Two identical pivots are needed in each pressure gauge, at the two ends of a small brass link. Each is fixed in the link and turns in another part.

- **Link:** 0.6 mm thick, hole 1.5 mm, eye 5 mm across.
- **Turning side:** a reamed 2.0 mm hole in a 5 mm eye. At one end the eye is 0.8 mm thick, at the other 0.5 mm. The eyes may sit up to 0.1 mm out of line in height and must never be clamped.

The pivot swings through less than 30 degrees under about 0.2 N. Play matters: one eye is on a 10 mm arm, which drives the pointer at 12 to 1. A hairspring keeps the load to one side. In front of the link there is 3.2 mm to the back of the dial.

Surroundings are -60 to +60 °C, dry or in glycerine. With 60,000 gauges a year, that makes 120,000 pivots.

A plain rivet would clamp the link and the eye together. This one has a shoulder, so that the link is held tight and the eye stays free.

The neck is 1.95 mm across, 0.05 mm less than the hole. On the 10 mm arm that play is worth 0.05 / 10 x 12 = 0.06 rad, or 3.4 degrees of pointer, so I would not make it looser; the hairspring holds it to one side.

The neck is 1.1 mm long. It leaves 0.3 mm of end play in the thicker eye and 0.6 mm in the thinner one, so both ends use the same rivet and neither binds. A head 3.2 mm across and 0.7 mm thick keeps the eye on.

Above the shoulder a 1.4 mm shank passes through the link. Its end is riveted over to 2.1 mm, wider than the 1.5 mm hole.

Brass C260 is ductile enough to be headed from wire and then riveted cold, and heading suits 120,000 a year.

The part in CadQuery (millimetres):

```python
"""Link rivet."""

import cadquery as cq

PIVOT_D = 2
PLAY = 0.05
LINK_T = 0.6
RIVET_D = 1.4
RIVET_NECK = 1.1
RIVET_HEAD = 0.7
RIVET_FOOT = [(3.2, -RIVET_NECK), (PIVOT_D - PLAY, 0)]


def stepped(start, *steps):
    """A round piece that rises from z = start in steps of (diameter, top)."""
    points = [(0, start)]
    for d, top in steps:
        points += [(d / 2, points[-1][1]), (d / 2, top)]
    points.append((0, points[-1][1]))
    return cq.Workplane("XZ").polyline(points).close().revolve(360, (0, 0, 0), (0, 1, 0))


result = stepped(-RIVET_NECK - RIVET_HEAD, *RIVET_FOOT, (RIVET_D, LINK_T), (2.1, LINK_T + 0.5))
```
